- Axle and setting lever of one trap door. Pressing it also raises the other door.
- Datum: door axis at the trap's midline; x toward the other door, y to the far wall, z up.
- The door is welded on from y = −80.7 to 86.8. The axle turns in 5 mm slots in both walls, y = ±87.3 to ±91.9.
- The other door's lever is 4.5 mm wire along y = 106, pivoted at x = 218, and 3.5° below level when shut. Both doors must turn 39°.
- When set, the rod hooks under a flat catch centred at x = 122, z = −127, y = 109.5 to 115.5. The catch is 1.2 mm thick, faces 44° above x, and must slip off easily.
- Load: up to 1.0 N m about this axis while both doors rise.
- Wet, outdoors. 30,000 a year.

One wire does all three jobs: axle, lever and hook. It is S355, 4.5 mm, bent on a wire former and zinc plated after the door is welded on. Lifting both doors stresses it to at most 1,000 / 8.95 = 112 MPa, which leaves a margin for knocks on the raised door.

Outside the wall the lever runs at y = 129, clear of both the other lever and the catch. A loop turns in to y = 99 and lies across the other lever. Its far leg is at x = 144; at 39° that point has pushed the other lever through 39° too.

Beyond the loop the wire slopes down and turns inward to y = 110, under the catch. Its last 6 mm is coined to 1.8 × 8.8 mm. It meets the catch with the 1.8 mm edge, so only a short slide frees it.

The part in CadQuery (millimetres):

```python
"""Looped rod."""

import math

import cadquery as cq

WIRE_CHAMFER = 0.4
AXLE_X = 109
AXLE_Z = 170
ROD_D = 4.5
ROD_R = 6.75
ROD_TIP = 112
DOOR_SET = 39
PAN_Z = 30.6
PAN_AXLE_D = 3
TRIGGER_ARM = 18
FLAT_L = 6
COINED_T, COINED_W = 0.4, 1.96  # a flattened end, in diameters of its wire
TRIGGER_SLOPE = 44  # square to the line from the door's axle, so that the rod's push passes through the bait pan's axle, on which the catch turns


def turn_y(v, angle):
    """Turns a vector about the Y axis."""
    c, s = math.cos(math.radians(angle)), math.sin(math.radians(angle))
    return cq.Vector(v.x * c + v.z * s, v.y, v.z * c - v.x * s)


TRIGGER_WAY = turn_y(cq.Vector(1, 0, 0), -TRIGGER_SLOPE)
LOOPED_Y = 129
LOOP_X = 144
LOOP_W = 23
LOOP_Y = 99
TOE_TIP = 110
TOE = turn_y(
    cq.Vector(AXLE_X, 0, PAN_Z - AXLE_Z)
    + TRIGGER_WAY * (TRIGGER_ARM - (COINED_T * PAN_AXLE_D + COINED_W * ROD_D) / 2),
    -DOOR_SET,
)
TOE_WAY = turn_y(TRIGGER_WAY, 90 - DOOR_SET)
LOOPED_ROD = [(0, -ROD_TIP, 0), (0, LOOPED_Y, 0), (LOOP_X - LOOP_W, LOOPED_Y, 0), (LOOP_X - LOOP_W, LOOP_Y, 0), (LOOP_X, LOOP_Y, 0),
              (LOOP_X, LOOPED_Y, 0), (TOE.x, LOOPED_Y, TOE.z), (TOE.x, TOE_TIP, TOE.z)]


def flatten(wire, tip, d, length):
    """Takes the round end off the wire, and puts the coined end in its place."""
    round_end = cq.Workplane(tip).circle(d).extrude(length + 1.2 * d)
    flat = cq.Workplane(tip).rect(COINED_T * d, COINED_W * d).extrude(length)
    neck = (
        cq.Workplane(tip)
        .workplane(offset=length)
        .rect(COINED_T * d, COINED_W * d)
        .workplane(offset=1.2 * d)
        .circle(d / 2)
        .loft()
    )
    return wire.cut(round_end).union(flat.union(neck))


path = cq.Wire.makePolygon([cq.Vector(*p) for p in LOOPED_ROD]).fillet(ROD_R)

wire = (
    cq.Workplane("ZX", origin=LOOPED_ROD[0])
    .circle(ROD_D / 2)
    .sweep(path)
    .faces("<Y")
    .edges()
    .chamfer(WIRE_CHAMFER)
)

toe_plane = cq.Plane(origin=LOOPED_ROD[-1], xDir=TOE_WAY, normal=(0, 1, 0))
result = flatten(wire, toe_plane, ROD_D, FLAT_L)
```
